Please design the mount that carries a rear lift motor on the end of a drone's boom, two per aircraft, 120 a year.

The boom's core is a carbon tube, 20 mm square outside and 18 mm inside. It ends 25 mm from the motor's axis, on the wing side. The motor's base face lies 39.5 mm above the tube's axis, measured along the motor's axis, which leans 4° toward the wing from square to the tube.

The motor is 52 mm across and has four M3 threads on a 25 mm circle. Its lead ends in a plug of 20.5 x 7.8 mm that must pass down through the mount. Screws and plug are reached only from below. The mount's top passes through a 45 mm hole in the boom's skin.

Full throttle pulls 35 N upward with 1.0 N m of torque. The motor's lean must not depend on the fitter's eye. Expect damp and constant vibration.

The tube must set the motor's angle, so the seat has a square spigot, 17.9 mm wide and 28 mm long, glued inside the tube up to a shoulder. Its flats fix the roll, and its 4° slope is machined in. I mill it from 6061-T6 in three set-ups and anodise it; nylon would creep under the motor's screws.

The top is a 42 mm cup, open below, with a 3 mm deck and a 2 mm skirt. It passes the 45 mm hole, and a key reaches the four 3.4 mm screw holes from underneath. A 27 x 10 mm slot in the deck passes the plug and still leaves 2 mm beside the screw holes.

A post 20 mm wide and 4 to 7 mm thick joins cup and spigot; it is about 6 mm thick at the tube's axis. The spigot's 15 mm weight-saving bore runs on through it and leaves 5 mm of width at worst. 35 N at 22 mm gives 26 MPa there, about a tenth of yield.

The part in build123d (millimetres):

```python
"""Rear motor seat."""

import math
from build123d import *

BOND = 0.1
M3_CLEAR, CHAMFER = 3.4, 0.5
FRONT, REAR = -1, 1
MOTOR_RAKE = 4
TUBE_SIDE = 20
TUBE_WALL = 1
SEAT_TOP = {FRONT: 27.5, REAR: 39.5}
SEAT_D, SEAT_POCKET, SEAT_CUP, SEAT_DECK = 42, 38, 13, 3
SEAT_POST, SEAT_STEP, SEAT_CORNER, SEAT_STOP = 19, 8, 5.5, 25
SPIGOT_LENGTH, SPIGOT_BORE, SPIGOT_CORNER = 28, 15, 1.5
SEAT_SLOT, SEAT_LEAD_Y = (10, 27), -13.5  # it passes the motor's plug
MOTOR_PCD = 25


def tan(angle):
    return math.tan(math.radians(angle))


def cos(angle):
    return math.cos(math.radians(angle))


def sin(angle):
    return math.sin(math.radians(angle))


def bolt_circle(diameter, start=45):
    return [(diameter / 2 * cos(start + 90 * k), diameter / 2 * sin(start + 90 * k)) for k in range(4)]


def rod(plane, diameter, start, end):
    return Solid.make_cylinder(diameter / 2, end - start, plane.offset(start))


SPIGOT_END = SEAT_STOP + SPIGOT_LENGTH


def seat_outline():
    with BuildSketch() as outline:
        Circle(SEAT_D / 2)
        Rectangle(TUBE_SIDE, SPIGOT_END + 2, align=(Align.CENTER, Align.MIN))
        fillet([corner for corner in outline.vertices() if 1 < corner.Y < SEAT_D / 2], SEAT_CORNER)
    return outline.sketch


def spigot_plane(end):
    """The boom tube's axis, as the seat sees it."""
    return Plane((0, 0, 0), x_dir=(1, 0, 0), z_dir=(0, cos(MOTOR_RAKE), end * sin(MOTOR_RAKE)))


def spigot_section():
    with BuildSketch() as outline:
        RectangleRounded(*[TUBE_SIDE - 2 * TUBE_WALL - BOND] * 2, SPIGOT_CORNER)
    return outline.sketch


def seat_post(end):
    """The heights of the post's underside and top."""
    return round(min(end * y * tan(MOTOR_RAKE) for y in (SEAT_STOP, SPIGOT_END)) - TUBE_SIDE / 2 + 0.5, 1), SEAT_TOP[end] - SEAT_STEP


def seat_slot():
    with BuildSketch() as slot:
        with Locations((0, SEAT_LEAD_Y + (SEAT_SLOT[1] - SEAT_SLOT[0]) / 2)):
            SlotOverall(*SEAT_SLOT[::-1], rotation=90)
    return slot.sketch


end = REAR

top, (low, high), tube = SEAT_TOP[end], seat_post(end), spigot_plane(end)
with BuildPart() as seat:
    extrude(seat_outline().moved(Pos(0, 0, low)), amount=high - low)
    with BuildSketch(Plane.XY.offset(high)):
        Circle(SEAT_D / 2)
    extrude(amount=SEAT_STEP)
    with BuildSketch(Plane.XY.offset(top - SEAT_CUP)):
        Circle(SEAT_D)
        with Locations((0, SEAT_POST)):
            Rectangle(TUBE_SIDE, SEAT_D, align=(Align.CENTER, Align.MIN), mode=Mode.SUBTRACT)
    extrude(amount=low - top, mode=Mode.SUBTRACT)
    with BuildSketch(Plane.XY.offset(top - SEAT_DECK)):
        Circle(SEAT_POCKET / 2)
    extrude(amount=SEAT_DECK - SEAT_CUP, mode=Mode.SUBTRACT)
    with BuildSketch(Plane.XY.offset(top)):
        add(seat_slot())
        with Locations(bolt_circle(MOTOR_PCD)):
            Circle(M3_CLEAR / 2)
    extrude(amount=-SEAT_DECK, mode=Mode.SUBTRACT)
    chamfer(max(seat.faces().sort_by(Axis.Z)[-1].inner_wires(), key=lambda wire: wire.length).edges(), CHAMFER)
    split(bisect_by=tube.offset(SEAT_STOP), keep=Keep.BOTTOM)
    extrude(tube.offset(SEAT_STOP) * spigot_section(), amount=SPIGOT_LENGTH)
    chamfer(seat.faces().sort_by(Axis.Y)[-1].edges(), CHAMFER)
    add(rod(tube, SPIGOT_BORE, SEAT_POST - 4, SPIGOT_END), mode=Mode.SUBTRACT)

result = seat.part
```
